A 22 mm round hinge bar carries the lid of a benchtop UV curing unit. At each end it turns in a fixed bearing piece, which should look like the bar carried on to the case. Each unit takes two, so 80 a year. Sizes are from the hinge axis and the bar's end face.
- Pivot: a 4 mm pin projects 7.2 mm from the bar. It turns in a plastic bush, 5.5 mm outside, that sits 5.25 mm deep in this part under a 0.75 mm flange.
- Seat: a block whose top is 10 mm below the axis. It is 16 mm wide and runs from 8.2 to 48.2 mm out, with 4.5 mm holes at 16.2 and 40.2 mm, open from below. M4 x 45 screws come up through them, their heads 36.8 mm under the block's top.
- Load: about 320 N downward on the pin, when someone shoves the open lid.
- Room: 11.5 mm in front of the axis, 12 mm behind, and a case rail 51.2 mm out. From behind, a rubber dome 9 mm across stands 3.5 mm into this room, centred 9.2 mm above the axis and 25.2 mm out.

To carry on the bar's line, the stub is the same 22 mm round 6061, faced and reamed on the lathe and anodised. It is 49.2 mm long, which leaves 1 mm at each end. On the bar's side the bush flange takes 0.75 of that, so the lid has 0.25 mm of end play each way. The round clears the rubber dome behind it by 0.4 mm.

The bore is 5.48 mm for a light press on the 5.5 mm bush. It runs 7 mm deep, past the bush, because the pin enters 6.2 mm and would otherwise touch bottom.

A flat milled 10 mm below the axis seats the stub on its block. Two M4 threads rise from the flat, so no screw shows from above.

The bearing end overhangs the block, and the load acts 4.6 mm beyond its edge. The nearer screw, 8 mm behind that edge, holds this with 320 x 4.6/8 = 184 N, little for an M4. One design serves both ends, turned round.

CAD program (build123d, mm):

```python
"""Hinge stub. The origin is on the hinge axis at the stub's bearing end, 1 mm out from the bar's end face; +y runs out to the case rail, +z up."""

from build123d import *

PRESS = 0.02
TOP = 254
RAIL = 39
RAIL_Z = TOP - RAIL
FLOOR_T = 10
FLOOR_Z = RAIL_Z - FLOOR_T
LID_GAP = 0.8  # lifts the hinge axis, so that the shut lid clears the top of the case there, for coats and tolerances
HINGE_Z = 251 + LID_GAP
HINGE_D = 22
STUB_Y0, STUB_Y1, STUB_FLAT = 216.8, 266, 10
STUB_SCREW_Y = (232, 256)
PITCH = {2: 0.4, 3: 0.5, 4: 0.7, 5: 0.8, 8: 1.25}
PIVOT_BUSH_D = 5.5
PIVOT_BUSH_L = 6
DOWN = (Align.CENTER, Align.CENTER, Align.MAX)
PX = (1, 0, 0)
PY = (0, 1, 0)
NY = (0, -1, 0)
PZ = (0, 0, 1)
NZ = (0, 0, -1)


def at(x, y, z, way=PZ, across=None):
    """A place whose z axis points along way."""
    return Location(Plane((x, y, z), x_dir=across or (PY if way[0] else PX), z_dir=way))


def barrel(d, z0, z1, place=Location(), mode=Mode.ADD):
    with Locations(place * Pos(0, 0, (z0 + z1) / 2)):
        Cylinder(d / 2, abs(z1 - z0), mode=mode)


def drill(screws, d, depth, frame=Location()):
    """Holes under the screws, to a depth below their heads; frame is where the piece stands."""
    with Locations(*[frame.inverse() * screw for screw in screws]):
        Cylinder(d / 2, depth, align=DOWN, mode=Mode.SUBTRACT)


def tap(screws, m, length, frame=Location()):
    """Blind threads for screws of that length, with the core hole running on."""
    drill(screws, m, length + 1.5 * PITCH[m], frame)
    drill(screws, m - PITCH[m], length + 3 * PITCH[m], frame)


STUB_SCREW_PAIR = [at(0, y, FLOOR_Z - HINGE_Z, NZ) for y in STUB_SCREW_Y]

with BuildPart() as stub:
    barrel(HINGE_D, 0, STUB_Y1 - STUB_Y0, at(0, 0, 0, PY, NZ))
    split(bisect_by=Plane.XY.offset(-STUB_FLAT))
    drill([at(0, 0, 0, NY)], PIVOT_BUSH_D - PRESS, PIVOT_BUSH_L + 1)
    tap(STUB_SCREW_PAIR, 4, 45, Pos(0, STUB_Y0))

result = stub.part
```
